One guard protects both propellers on one side of a toy drone. Datum: floor, midway between the two rotors; x outward.

- Rotor axes at y ±58. Propellers 90 across; lowest blade edges z 43 near the hub, z 45 at the tips.
- Arms point outward at ±31° to x; u runs along each from its rotor axis, v across.
- From u 1.8 outward, each arm's pod has a step at z 33 round an oval, 23.8 along u and 20.6 across, with pockets down to z 30: 2.1 × 4 at (3, ±11), 4 × 1.8 at (13, ±1.5). The side pockets have a catch edge at z 31.6.
- At u −48 each arm has a bar, 1.8 wide, top z 36.3, between two 4 × 3 sockets.
- Above z 38 the body leaves a radius of 55 round each rotor.
- Keep the blades off a wall in a slow bump; stay light.
- Fitted from above without tools, before the propellers; 400,000 a year.

Weight rules here, so each ring is a band only 0.75 mm thick and 7.7 high. It flares from 50.6 mm radius at the foot to 52.5 at the top, which stiffens it and lets it leave the mould. The blades' tips keep more than 5 mm from it.

Three spokes, 60° apart, hold the outboard part, where bumps come. They run low under the blades and rise most beyond their tips. Inboard, a fork straddles the arm's bar, holds the ring up and keeps it from turning. A bridge joins the two rings, so each steadies the other.

The spokes start from a half collar round the pod, with a leg in each pocket. The collar springs open as two barbs, reaching 0.45 mm, pass the catch edges. Polypropylene allows that and forgives knocks. It is one moulding without slides, with steel passing down over each barb. How hard a bump it stands has to be tested.

CAD program (CadQuery, mm):

```python
"""Guard. Two rings and their bridge, about the middle between the two rotors of the right side."""

import math
import cadquery as cq

DRAFT = 1
BRIDGE_WALL = 0.8
PLAY = 0.1
ROTOR_Y = 58
ARM_ANGLE = 31
LEDGE_FROM = 1.8
LEDGE_A = 11.9
LEDGE_B = 10.3
POCKET_Z, POCKETS = 30, [(3, 11, 2.1, 4), (3, -11, 2.1, 4), (13, 1.5, 4, 1.8), (13, -1.5, 4, 1.8)]  # for the guard's legs: x, y, length, width
SOCKET_X = -48
SOCKET_L = 4
SOCKET_BAR = 1.8
CATCH_Z, GUARD_BARB = 31.6, 0.45  # the edge behind each side pocket, and how far a leg's barb reaches under it
RING_R, RING_FOOT_R, RING_TOP, RING_H, RING_T, RING_BOW, RING_RISE = 52.5, 50.6, 49, 7.7, 0.75, 0.25, 2.5  # the rings rise so many degrees toward nose and tail
SPOKE, SPOKE_ANGLE = [(10, 37.5), (44.5, 35), (50.8, 42.5)], 60  # radius and height of the centre line's ends and of its tangents' corner: it stays 3 under the blades, and rises beyond their tips
SPOKE_SECTIONS = [(1.8, 3.2), (1.6, 2.2)]  # width and depth at the collar and at the ring
COLLAR_Z, COLLAR_H, COLLAR_T = 35.8, 3.6, 1.1
BRIDGE_TOP_W, BRIDGE_FOOT_W, BUTTRESS_W, PRONG_T, PRONG_FOOT, SADDLE_Z = 9.5, 15.5, 18, 1.3, 32.6, 36.5


def tan(degrees):
    return math.tan(math.radians(degrees))


def panel(z, height, taper, x0, x1, y0, y1):
    """A block on the rectangle x0, x1, y0, y1 at height z, which narrows by the taper."""
    length, width = x1 - x0, y1 - y0
    narrowing = 2 * abs(height) * tan(taper)
    return (
        cq.Workplane("XY", origin=((x0 + x1) / 2, (y0 + y1) / 2, z))
        .rect(length, width)
        .workplane(offset=height)
        .rect(length - narrowing, width - narrowing)
        .loft(ruled=True)
    )


def oval(*levels):
    """A drafted body on the oval of a pod's ledge, through levels of height and growth."""
    wires = [
        cq.Wire.makeEllipse(LEDGE_A + grow, LEDGE_B + grow, cq.Vector(0, 0, z), cq.Vector(0, 0, 1), cq.Vector(1, 0, 0))
        for z, grow in levels
    ]
    return cq.Workplane(obj=cq.Solid.makeLoft(wires, True))


def pockets(z, height, taper=0, inset=0, rows=POCKETS):
    blocks = []
    for x, y, length, width in rows:
        dx, dy = length / 2 - inset, width / 2 - inset
        blocks.append(panel(z, height, taper, x - dx, x + dx, y - dy, y + dy).val())
    return cq.Workplane(obj=cq.Compound.makeCompound(blocks))


def ring_place(body):
    return body.rotate((0, 0, RING_TOP), (1, 0, RING_TOP), RING_RISE).translate((0, ROTOR_Y, 0))


def collar_place(body):
    return body.rotate((0, 0, 0), (0, 0, 1), ARM_ANGLE).translate((0, ROTOR_Y, 0))


BRIDGE_TOP = RING_TOP - RING_R * tan(RING_RISE) - 0.2
BRIDGE_FOOT = BRIDGE_TOP - RING_H + 0.7


def ring_band():
    """The flared band of a ring."""
    inner, outer = [[(RING_FOOT_R + d, RING_TOP - RING_H), ((RING_R + RING_FOOT_R) / 2 - RING_BOW + d, RING_TOP - RING_H / 2), (RING_R + d, RING_TOP)] for d in (-RING_T, 0)]
    return (
        cq.Workplane("XZ")
        .moveTo(*inner[0])
        .threePointArc(inner[1], inner[2])
        .lineTo(*outer[2])
        .threePointArc(outer[1], outer[0])
        .close()
        .revolve(360, (0, 0, 0), (0, 1, 0))
    )


def ring_inside():
    """All that lies within the middle of a ring's band."""
    corners = [(0, 30), (RING_FOOT_R - RING_T / 2, 30), (RING_FOOT_R - RING_T / 2, RING_TOP - RING_H), ((RING_R + RING_FOOT_R - RING_T) / 2 - RING_BOW, RING_TOP - RING_H / 2),
               (RING_R - RING_T / 2, RING_TOP), (0, RING_TOP)]
    return cq.Workplane("XZ").polyline(corners).close().revolve(360, (0, 0, 0), (0, 1, 0))


def bridge_section(wall):
    """The bridge between two rings, seen along them; with a wall, the room under it."""
    foot, top = BRIDGE_FOOT_W / 2 - 1.1 * wall, BRIDGE_TOP_W / 2 - 0.7 * wall
    corners = [(-foot, BRIDGE_FOOT - 1), (foot, BRIDGE_FOOT - 1), (top, BRIDGE_TOP - wall), (-top, BRIDGE_TOP - wall)]
    return cq.Workplane("XZ").polyline(corners).close()


def barb_ways():
    """Over each barb, the way out for the steel that forms its top."""
    ways = pockets(CATCH_Z - PLAY, 9, -DRAFT * 0.6, rows=POCKETS[:2])
    return ways.intersect(oval((CATCH_Z - 1, 0.24), (CATCH_Z + 10, 0.36)))


def collar():
    """The half collar over a pod's tip, drafted both ways from the spokes, with a leg in each pocket. It springs open to let the side legs' barbs pass."""
    levels = [(z, abs(z - SPOKE[0][1]) * tan(DRAFT)) for z in (POCKET_Z, SPOKE[0][1], COLLAR_Z + COLLAR_H)]
    kept = (
        panel(COLLAR_Z, COLLAR_H, DRAFT, LEDGE_FROM - 1.5, 16, -15, 15)
        .union(pockets(POCKET_Z + 0.5, COLLAR_Z - POCKET_Z - 0.5, -DRAFT * 0.9, PLAY))
        .union(pockets(POCKET_Z + 0.5, -0.5, 20, PLAY))  # lead-in
    )
    barbs = (
        pockets(POCKET_Z, CATCH_Z - PLAY - POCKET_Z, inset=3 * PLAY, rows=POCKETS[:2])
        .intersect(oval((POCKET_Z - 1, 0.8), (CATCH_Z, 0.8)))
        .cut(oval((POCKET_Z, 0.35), (CATCH_Z - 0.3, -GUARD_BARB), (CATCH_Z, -GUARD_BARB)))
    )
    return (
        oval(*[(z, COLLAR_T + 2 * PLAY - draft) for z, draft in levels])
        .cut(oval(*[(z, PLAY + draft) for z, draft in levels]))
        .intersect(kept)
        .cut(barb_ways())
        .union(barbs)
    )


FORK_HALF, FORK_L = SOCKET_BAR / 2 + PLAY + PRONG_T, SOCKET_L - 2 * PLAY


def prongs():
    """The fork under a ring, which straddles the bar between an arm's sockets and keeps the ring from turning."""
    x0, x1 = SOCKET_X - FORK_L / 2, SOCKET_X + FORK_L / 2
    fork = (
        panel(SADDLE_Z, PRONG_FOOT - SADDLE_Z, DRAFT * 0.6, x0, x1, FORK_HALF - PRONG_T, FORK_HALF)
        .edges("<Z")
        .chamfer(0.3)
        .mirror("XZ", union=True)
    )
    neck = [(x0, 0), (x1, 0), (x1 - 0.1, 1), (x0 + 1.6, 1.8), (x0 + 1.1, 3.8), (x0 - 0.3, 5.8), (x0 - 0.35, 3.8)]
    return fork.union(
        cq.Workplane("XZ", origin=(0, 0, SADDLE_Z)).polyline(neck).close().extrude(FORK_HALF, both=True)
    )


path = cq.Workplane("XZ").bezier(SPOKE).val()
sections = [
    cq.Wire.makeEllipse(width / 2, depth / 2, path.positionAt(end), path.tangentAt(end), cq.Vector(0, 1, 0))
    for end, (width, depth) in enumerate(SPOKE_SECTIONS)
]
spoke = cq.Workplane(obj=cq.Solid.sweep_multi(sections, path))

ring = ring_band()
for angle in (ARM_ANGLE - SPOKE_ANGLE, ARM_ANGLE, ARM_ANGLE + SPOKE_ANGLE):
    ring = ring.union(spoke.rotate((0, 0, 0), (0, 0, 1), angle).intersect(ring_inside()))

half = (
    ring_place(ring)
    .cut(collar_place(oval((POCKET_Z, COLLAR_T / 2), (RING_TOP - RING_H, COLLAR_T / 2))))
    .union(collar_place(collar()))
    .union(collar_place(prongs()))
)

# buttresses on the rings
buttress_r = RING_R + 0.2
buttress = cq.Workplane(
    obj=cq.Solid.makeCone(buttress_r + RING_H * tan(DRAFT), buttress_r, RING_H, cq.Vector(0, ROTOR_Y, BRIDGE_TOP - RING_H))
)
band = ring_place(ring_inside())
bridge = (
    buttress.mirror("XZ", union=True)
    .union(bridge_section(0).extrude(9, both=True))
    .intersect(panel(BRIDGE_FOOT, RING_H, -DRAFT, -BUTTRESS_W / 2, BUTTRESS_W / 2, -12, 12))
    .cut(bridge_section(BRIDGE_WALL).extrude(12, both=True))
    .cut(band)
    .cut(band.mirror("XZ"))
)

result = half.mirror("XZ", union=True).union(bridge)
```
